- Sets the distance between a ball bearing and a gear on a rotating shaft, and backs the gear while it is pressed on.
- Datum X = 0: the bearing's face.
- Bearing: 25 x 52 x 15 mm. Its inner ring is 33.6 mm across at the face; the rest must not be touched.
- Gear: its hub, 38 mm across, has to stop at X = 92.
- Shaft: 25.01 mm between them, without a shoulder.
- Around it: a gearbox bore of 40 mm that turns at a different speed.
- Load: axial only, allow 10 kN during pressing. No torque.
- Turns at 1,750 rpm in grease.
- Needed: 400 a year.

A plain sleeve does this job. Its length is the 92 mm between bearing and gear, and its two faces must be square, because they align the gear's hub and load the inner ring evenly.

The outside is 32 mm. That stays inside the 33.6 mm inner ring, so the bearing's other parts run free, and leaves 4 mm to the gearbox bore. The bore is 25.2 mm: it slides over the 25.01 mm journal by hand, yet sits close enough to run without noticeable unbalance.

Inside its chamfers each end face is π/4 x (31² − 26.2²) = 216 mm². The inner ring's corner is rounded by up to 1.5 mm, so the bearing may touch only from 28 mm outward: π/4 x (31² − 28²) = 139 mm², which 10 kN presses with 72 MPa. C45 carries that untreated. Bar of 32 mm keeps its drawn skin outside; the lathe only bores it, faces it and breaks the edges by 0.5 mm.

The model, in CadQuery:

```python
"""Tube spacer. Its z is the brief's X: z = 0 is the end at the bearing."""

import cadquery as cq

outside = 32
inside = 25.2
length = 92
edge = 0.5

result = (
    cq.Workplane("XY")
    .circle(outside / 2)
    .circle(inside / 2)
    .extrude(length)
    .faces("|Z")
    .edges()
    .chamfer(edge)
)
```
